- Holds a 200 g battery down in a robot vacuum, whichever way up it is carried, and supports the rear of the circuit board above.
- Datum: the floor, and the battery's middle in plan.
- Battery: 70 mm across, 37.4 front to back, from 14.5 to 51.9 high.
- Foam pads, 60 x 30 x 2 mm, lie under and over it. Squeezed to 1.5 mm, they press with up to 20 kPa.
- Two chassis posts end at 30 high, 45 mm to each side on the battery's middle line, bored for ST2.9 screws.
- The board's underside is at 59. Its rear holes are 41 to each side and 8 behind the middle line, for ST2.2 x 6.5 screws.
- No screw may stand over the cells.
- 100,000 a year.

The two jobs meet in one bridge: a strap over the battery, with feet on the chassis posts and board posts beside it. The board posts stand 41 mm out, clear of the 35 mm half-width of the pack, so no screw points at a cell.

The strap is 32 mm wide at its foot and 2.5 thick. Its inside is at 53.4, which leaves the pad its 1.5 mm, and its top is 3.1 below the board. The pad pushes with 20 kPa × 1,800 mm² = 36 N. It lies on the middle 60 mm of a 76 mm span, so it bends the top with at most 36 × (76 / 4 − 60 / 8) = 414 N mm, or about 13.5 MPa, which ABS carries. The foam will relax with time and ease it.

Injection moulding forms strap, 3 mm feet and posts together. The strap's edges lean by 3 degrees, where the mould's halves shut. The posts are cored from below as well as above, so they don't sink.

The model, in CadQuery:

```python
"""Battery clamp. z is the height above the floor; the battery's middle lies at x = 0, y = -64, and the rear is toward +y."""

import math
import cadquery as cq

SIDES = (1, -1)  # left, right
WALL = 3  # outer shells
INNER_WALL = 2.5  # housings inside
DRAFT = 0.6  # ribs, bosses and inner walls
SHELL_DRAFT = 1.0  # the strap's walls
SHUT_OFF = 3  # edges along which the halves of a mould shut on each other
CORNER, SMALL_CORNER = 1.2, 0.8  # inside corners: half of a housing's wall, and half of a rib or thin wall
BIG_CLEAR = 3.2
SMALL_PILOT = 1.75
SMALL_BOSS = 4.6
HEIGHT = 76
FLOOR = 10  # ground clearance
PACK, PACK_Y, PACK_PAD = (70, 37.4, 37.4), -64, 1.5  # four 18650 cells, two by two
PACK_Z = FLOOR + WALL + PACK_PAD
CLAMP_Z, CLAMP_FOOT, CLAMP_SCREW = PACK_Z + PACK[2] + PACK_PAD, 30, 45
BOARD_Z = 59
BOARD_REAR_SCREW = (41, -56)


def tan(degrees):
    return math.tan(math.radians(degrees))


def pair(*points):
    """Each point on the left, then each on the right."""
    return [(side * x, *rest) for side in SIDES for x, *rest in points]


def boss(x, y, z0, z1, d, draft=DRAFT):
    """A round boss, or the pin that cores a well: d at its free end z1, wider toward z0."""
    height = abs(z1 - z0)
    return cq.Solid.makeCone(d / 2 + height * tan(draft), d / 2, height, cq.Vector(x, y, z0), cq.Vector(0, 0, z1 - z0))


def pilot(x, y, mouth, end, d):
    """A cored hole for a thread-forming screw: d halfway down, with draft."""
    return boss(x, y, mouth, end, d - abs(end - mouth) * tan(DRAFT))


CLAMP_POSTS = pair((CLAMP_SCREW, PACK_Y))


def clamp_room(wall=0):
    return (
        cq.Workplane("XY", origin=(0, PACK_Y, CLAMP_FOOT))
        .rect(PACK[0] + 6 + 2 * wall, 60)
        .extrude(CLAMP_Z + wall - CLAMP_FOOT, taper=SHELL_DRAFT)
        .faces(">Z").edges("|Y").fillet(CORNER)
    )


def clamp_ends():
    """The strap's width, which tapers upward."""
    return (
        cq.Workplane("XY", origin=(0, PACK_Y, CLAMP_FOOT))
        .rect(160, 32)
        .extrude(HEIGHT - CLAMP_FOOT, taper=SHUT_OFF)
    )


screws, foot_front, foot_rear = pair(BOARD_REAR_SCREW), PACK_Y - 7, BOARD_REAR_SCREW[1] + 4.5
foot = (
    cq.Workplane("XY", origin=(0, (foot_front + foot_rear) / 2, CLAMP_FOOT))
    .rect(2 * CLAMP_SCREW + 9, foot_rear - foot_front)
    .extrude(WALL)
    .edges("|Z").fillet(4)
)

clamp = clamp_room(INNER_WALL).intersect(clamp_ends()).union(foot)

# The edges along which the strap stands on the foot
foot_top = CLAMP_FOOT + WALL
clamp = (
    clamp.edges("|Y")
    .edges(cq.selectors.BoxSelector((-CLAMP_SCREW, foot_front, foot_top - 1), (CLAMP_SCREW, foot_rear, foot_top + 1)))
    .fillet(SMALL_CORNER)
)

for x, y in screws:
    clamp = clamp.union(boss(x, y, CLAMP_FOOT, BOARD_Z, SMALL_BOSS + 0.4))
clamp = clamp.cut(clamp_room())
for x, y in screws:
    clamp = clamp.cut(pilot(x, y, BOARD_Z, BOARD_Z - 7, SMALL_PILOT))
    clamp = clamp.cut(boss(x, y, CLAMP_FOOT, BOARD_Z - 9, 2.4))
clamp = clamp.cut(
    cq.Workplane("XY", origin=(0, 0, CLAMP_FOOT)).pushPoints(CLAMP_POSTS).circle(BIG_CLEAR / 2).extrude(WALL)
)

result = clamp
```
